A long hydraulic cylinder lies beside a telescopic boom, hung only on ball eyes at its ends. It pushes with up to 45 kN, and at full stroke it would buckle on those eyes at about 47 kN. If it ever bows, something must catch it near its rod end. This part is the inner half of that catch, and a removable cap closes the outer half.

Take the cylinder's axis as datum. The boom's flat steel side lies 47 mm from it, with 36 mm free along the boom between bolt heads and the end of the collar. The side is flat from 46 mm below the axis to 100 mm above it, and its edges are rounded to a radius of 19 mm. The cylinder is 52 mm in diameter here. Welding errors and wear can shift it by up to 4 mm, and it must still hang free. The cap meets this part on the plane through the axis, with M8 x 30 screws 46 mm above and below it, through ears 14 mm thick.

It works outdoors; 50 a year.

A ring that guided the cylinder would fight its ball eyes, so this one must stay clear. The opening is 62 mm across, 5 mm free all round the 52 mm cylinder, against a possible shift of 4 mm.

The part is a laser-cut block of 15.88 mm S355, 108 mm high. It reaches from the boom's side to the cylinder's axis, where it ends in a flat face for the cap. A half-round opening on that plane lets the cylinder go in from the side. Behind the opening, 16 mm of steel remains against the boom. The lowest 8 mm of the block stands over the side's rounded edge, up to 1.7 mm off it, and the welds fill that gap.

Two M8 threads, 18 mm deep, enter the flat face 92 mm apart. The 30 mm screws use 16 mm of them. The thickness leaves about 4 mm of steel on each side of a thread and fits the free strip with room for welds along both sides.

CAD program (FreeCAD, mm):

```python
"""Cylinder saddle. With its cap it rings the cylinder near its rod end without touching it, whatever the welding errors and wear.
The cylinder hangs on its ball eyes alone and bears 47 kN so; the ring only catches it if it bows. It parts on y = 0."""

import math
import FreeCAD as App
import Part
from FreeCAD import Vector

T16 = 15.88
PITCH = {3: 0.5, 4: 0.7, 5: 0.8, 6: 1, 8: 1.25, 10: 1.5, 12: 1.75, 16: 2, 20: 2.5}
OUTER = (133.35, 165.1)
MID = (107.95, 139.7)
COLLAR = {OUTER: (146.05, 184.15), MID: OUTER}
RAM_Y = 120
OUTER_NOSE = 52
SADDLE_H = 108
SADDLE_SCREWS = 92
SADDLE_GAP = 5
SIDES = (-1, 1)


def tan(degrees):
    return math.tan(math.radians(degrees))


def bore(part, point, z, diameter, depth):
    """The part with a hole from a point down against z."""
    return part.cut(Part.makeCylinder(diameter / 2, depth, point, -z))


def blind_thread(part, point, z, size, depth):
    """A blind tapped hole: the thread, three pitches more of core hole, and the drill's point."""
    core, deep = size - PITCH[size], depth + 3 * PITCH[size]
    part = bore(part, point, z, size, depth)
    part = bore(part, point, z, core, deep)
    return part.cut(Part.makeCone(core / 2, 0, core / 2 / tan(59), point - z * deep, -z))


SADDLE_SEATS = [Vector(0, 0, s * SADDLE_SCREWS / 2) for s in SIDES]
SADDLE_THREAD = 18

width = RAM_Y - COLLAR[OUTER][0] / 2
saddle = Part.makeBox(T16, width, SADDLE_H, Vector(-T16 / 2, -width, -SADDLE_H / 2))
saddle = saddle.cut(Part.makeCylinder(OUTER_NOSE / 2 + SADDLE_GAP, T16 + 2, Vector(-T16 / 2 - 1, 0, 0), Vector(1, 0, 0)))
for seat in SADDLE_SEATS:
    saddle = blind_thread(saddle, seat, Vector(0, 1, 0), 8, SADDLE_THREAD)

result = saddle
Part.show(result)
```
